When a suction pad grips a sack, the air tries to fold the pad's rubber skirt inward and to draw the fabric up into the drum. This part stops both and lets the air through. Its upper face rests on six posts, 12 mm across and equally spaced on a 218 mm circle, each with an M5 screw through it. At that height the inside of the skirt measures about 286 × 311 mm with well-rounded corners, and it widens downward. The posts' circle is centred in it, and two of the posts stand on its shorter axis. The vacuum reaches −25 kPa. Sacks of 50 kg are pressed against the lower face twice a minute at busy times, in dusty air, and their woven fabric must not be cut or sucked through. The programme needs 120 a year.

A flat perforated plate does both jobs: its edge props the skirt and its face stops the sack. It measures 284 × 308 mm with 107 mm corners, about 1 mm inside the skirt all round.

Its area is 0.078 m², so 25 kPa loads it with 1.9 kN, or about 320 N for each post. Treated as a disc resting on the post circle, and allowing for the holes, a 3 mm plate sees roughly 100 MPa. At 2 mm it would see about 220 MPa, close to the yield of S235.

Air passes through 37 holes of 22 mm, in three rings round a central one. At least 16 mm of steel remains between neighbours, which supports the fabric. The outer ring is turned by 10° so that its holes miss the six 5.5 mm screw holes. The plate is laser cut, rounded at its edges and zinc plated. Left sharp from the laser, the edges could cut the fabric that the vacuum draws into the holes. So the edges of the 22 mm holes and of the outline are rounded to 0.5 mm on both faces before plating. Those of the screw holes lie under the posts and the screw heads, and stay as cut.

The part in CadQuery (millimetres):

```python
"""Bag grid."""

import math
import cadquery as cq

CLEAR = {4: 4.5, 5: 5.5, 6: 6.6, 8: 9, 10: 11, 12: 13.5, 16: 17.5}


def sin(degrees):
    return math.sin(math.radians(degrees))


def cos(degrees):
    return math.cos(math.radians(degrees))


def polar(radius, angle):
    return radius * cos(angle), radius * sin(angle)


def ring_of(pitch_circle, count, first=0):
    return [polar(pitch_circle / 2, first + 360 * k / count) for k in range(count)]


GRID_SCREWS = ring_of(218, 6)
GRID_W = 284
GRID_L = 308
GRID_R = 107
GRID_T = 3
GRID_EDGE = 0.5  # rounded before plating, so that it doesn't cut the fabric
GRID_HOLE, GRID_RINGS = 22, ((0, 1, 0), (76, 6, 0), (156, 12, 0), (246, 18, 10))

result = (
    cq.Workplane("XY")
    .rect(GRID_W, GRID_L)
    .extrude(GRID_T)
    .edges("|Z")
    .fillet(GRID_R)
    .faces(">Z")
    .workplane(origin=(0, 0, 0))
    .pushPoints([at for ring in GRID_RINGS for at in ring_of(*ring)])
    .hole(GRID_HOLE)
    .faces("|Z")
    .edges()
    .fillet(GRID_EDGE)  # both faces, before the screw holes
    .faces(">Z")
    .workplane(origin=(0, 0, 0))
    .pushPoints(GRID_SCREWS)
    .hole(CLEAR[5])
)
```
